So that one hand works both poles of a breaker, a bar has to couple two levers that stand 25.4 mm apart. Each lever is 9.8 mm wide and 7 mm thick and ends 21.8 mm in front of the common pivot axis. Its top and bottom each have a groove 0.35 mm deep, from 16.9 to 18.65 mm in front of the axis, and are rounded to 0.7 mm where they meet its front end. The bar goes on from the front after the breaker is closed, and must stay on in use. A hand may push it up or down with 40 N at its middle. The levers swing 40 degrees in all, and the bar must clear the breaker's face, 9.5 mm in front of the axis, and stay within the breaker's 50.8 mm width. It is touched by the user in a household panel; 300,000 a year.

The levers already have grooves, so the tie can snap on without a separate fastener. That needs a material that yields and recovers, hence flame-retardant PA6, injection-moulded.

The bar is 38.6 × 10 × 4.5 mm. Its two windows leave 0.15 mm round each lever. At the rear of each window, a barb above and one below reach 0.32 mm into the lever's thickness and drop into its grooves. They are only 2 mm wide, in the middle of a 10.1 mm span, so the 1.35 mm wall can bow over the lever. With rigid ends the strain would be 12 × 0.32 × 1.35 / 10.1² = 5 %, once, at assembly.

A pocket in the rear thins the middle to a front and edges of about 1.6 mm, near the walls round the windows, so the bar cools evenly. It remains strong enough: 20 N × 12.7 mm on a section modulus of about 60 mm³ is 4 MPa. The walls above and below the levers are stressed more, as the barbs have only 0.03 mm of play in the grooves and meet them first. But once a wall has bowed by the other 0.12 mm of the window's play, the window's edge rests on the lever and takes the rest of the 20 N. Even with rigid ends that bow strains the wall by 12 × 0.12 × 1.35 / 10.1² = 1.9 %. At a modulus of about 1000 MPa for damp PA6 this is 19 MPa, below the 40 MPa or so at which it yields.

The part in CadQuery (millimetres):

```python
"""Handle tie."""

import cadquery as cq

PITCH = 25.4
DRAFT = 0.5
LEVER_T = 7
LEVER_W = 9.8
BARB = 0.35
TIE_L, TIE_H, TIE_FRONT, TIE_BACK, TIE_LIP = 38.6, 10, 21.5, 17, 1.6


def drafted(length, width, radius, start, end):
    """Extrudes a moulded feature, which narrows by the draft from start to end."""
    outline = cq.Sketch().rect(length, width).vertices().fillet(radius)
    return cq.Workplane("XY", origin=(0, 0, start)).placeSketch(outline).extrude(end - start, taper=DRAFT)


window, catch = LEVER_T / 2 + 0.15, LEVER_T / 2 - BARB + 0.03
back = cq.Workplane("XY", origin=(0, 0, TIE_BACK))

tie = drafted(TIE_L, TIE_H, 0.5, TIE_BACK, TIE_FRONT).faces(">Z").edges().chamfer(0.25)
tie = tie.cut(drafted(13.4, 6.8, 0.4, TIE_BACK, TIE_FRONT - 1.6))

windows = back.rarray(PITCH, 1, 2, 1).rect(LEVER_W + 0.3, 2 * window).extrude(TIE_FRONT - TIE_BACK)
# short barbs, so that the walls can bow
barbs = back.rarray(PITCH, window + catch, 2, 2).rect(2, window - catch).extrude(TIE_LIP)

result = tie.cut(windows).union(barbs)
```
